Each side brush of a robot vacuum hangs from an upright spindle and is driven by a belt near the top. Heights are from the floor. A round rubber belt, 1.6 mm thick, runs at 51.7 mm on a 12 mm pitch diameter, as on its driving pulley. The spindle turns in a 4.2 mm plastic bush from 44.7 to 49.7 mm; below this the housing only leaves room, at least 4.8 mm wide, down to 14.8 mm. Under that a 7.3 mm hole steadies the hub's 6.9 mm collar, and with it the spindle's lower end. A stop stands at 53.8 mm. The brush's hub has a slot of 3.45 x 2.5 mm at 14.2 mm, which narrows to 3.28 x 2.33 mm at 6 mm and widens below; users pull the hub off by hand and push on a new one. The brush takes 5 mN m at 174 rpm, in dust. Supply 400,000 a year.

Pulley, journal and brush mount are one acetal moulding: it slides well in a plastic bush, springs well enough for a snap, and leaves no joint to slip.

The pulley is 3.6 mm wide with a groove for the belt. It sits 0.2 mm above the bush and 0.3 mm under the stop, so it is captive both ways. A plain 4 mm journal runs down from it with 0.1 mm a side in the bush.

Below 14.2 mm the spindle becomes a flat post, 3.2 x 2.2 mm, which carries the torque in the hub's slot. A slot 1.3 mm wide splits it into two prongs with barbs of 0.4 mm. The prongs close as the hub is pushed on, and the barbs spread under its ledge at 6 mm.

The mould parts along the axis, so groove, fork and barbs all come free without slides.

The part in build123d (millimetres):

```python
"""Brush spindle."""

from functools import cache
from math import cos, radians, sin, tan
from build123d import *

DRAFT = 0.6
JOURNAL = 4
PULLEY_D, PULLEY_W, BELT_D, BELT_Z = 12, 3.6, 1.6, 51.7
HUB_Z = 4
SOCKET_Z = 14.2
SNAP_Z = 6
POST_W, POST_T, POST_SLOT, POST_BARB = 3.2, 2.2, 1.3, 0.4                       # the spindle's forked flat end


def slope(height, angle=DRAFT):
    return height * tan(radians(angle))


def polygon(points, radius=0, grow=0):
    with BuildSketch() as plan:
        with BuildLine():
            Polyline(*points, close=True)
        make_face()
        if radius:
            fillet(plan.vertices(), radius)
        if grow:
            offset(amount=grow, kind=Kind.INTERSECTION)
    return plan.face()


ADD, CUT, KEEP = Mode.ADD, Mode.SUBTRACT, Mode.INTERSECT


def prism(plan, z0, z1, draft=0):
    """Has the plan at z0, and narrows by the draft toward z1."""
    solid = Solid.extrude(plan if plan.normal_at().Z > 0 else -plan, (0, 0, abs(z1 - z0)))
    if draft:
        solid = solid.draft([face for face in solid.faces() if face.bounding_box().size.Z > 1e-3], Plane.XY, draft)
    return (solid if z1 > z0 else solid.mirror(Plane.XY)).moved(Pos(0, 0, z0))


def spun(profile):
    """A profile of (radius, z) revolved about z."""
    return Solid.revolve(Plane.XZ * polygon(profile), 360, Axis.Z)


def turned(profile, mode=ADD):
    add(spun(profile), mode=mode)


def peg(diameter, z0, z1, draft=DRAFT, mode=ADD):
    """Round, rooted at z0, with the diameter at its tip z1."""
    turned([(0, z0), (diameter / 2 + slope(abs(z1 - z0), draft), z0), (diameter / 2, z1), (0, z1)], mode)


def bar(profile, width, mode=ADD, plane=Plane.YZ):
    """A side profile, extruded evenly to both sides of its plane."""
    add(plane * prism(profile, -width / 2, width / 2), mode=mode)


def arch(radius, centre, foot, draft=DRAFT):
    """A round-ended slot profile about the height `centre`, which opens toward `foot`."""
    way = 1 if foot > centre else -1
    x, z, wide = radius * cos(radians(draft)), centre - way * radius * sin(radians(draft)), radius + slope(abs(foot - centre), draft)
    with BuildSketch() as profile:
        with BuildLine():
            ThreePointArc((x, z), (0, centre - way * radius), (-x, z))
            Polyline((-x, z), (-wide, foot), (wide, foot), (x, z))
        make_face()
    return profile.face()


def sheave(hub_width):
    """A pulley for round belt, about its middle plane."""
    rim = PULLEY_D / 2 + 0.7
    turned([(0, -hub_width / 2), (rim, -PULLEY_W / 2 + 0.1), (rim, PULLEY_W / 2 - 0.1), (0, hub_width / 2)])
    add(Solid.revolve(Plane.XZ * Pos(PULLEY_D / 2, 0) * Rot(0, 0, -90) * arch(BELT_D / 2, 0, 2, 5), 360, Axis.Z), mode=CUT)


@cache
def make_brush_spindle():
    """Pulley and spindle in one, ending in a forked flat that clicks into the hub."""
    half, barb, slot, end = POST_W / 2, POST_W / 2 + POST_BARB, POST_SLOT / 2, HUB_Z + 0.1
    with BuildPart() as spindle:
        fork = [(half, SOCKET_Z), (half, SNAP_Z - 0.05), (barb, SNAP_Z - 0.35), (barb, SNAP_Z - 0.55), (half - 0.2, end), (slot, end), (slot, SOCKET_Z - 2.7)]
        bar(polygon(fork + [(-x, z) for x, z in fork[::-1]]), POST_T, plane=Plane.XZ)
        peg(JOURNAL + 0.1, 0, SOCKET_Z, 0, KEEP)
        peg(JOURNAL, SOCKET_Z, BELT_Z, 0)
        with Locations((0, 0, BELT_Z)):
            sheave(PULLEY_W)
    return spindle.part


result = make_brush_spindle()
```
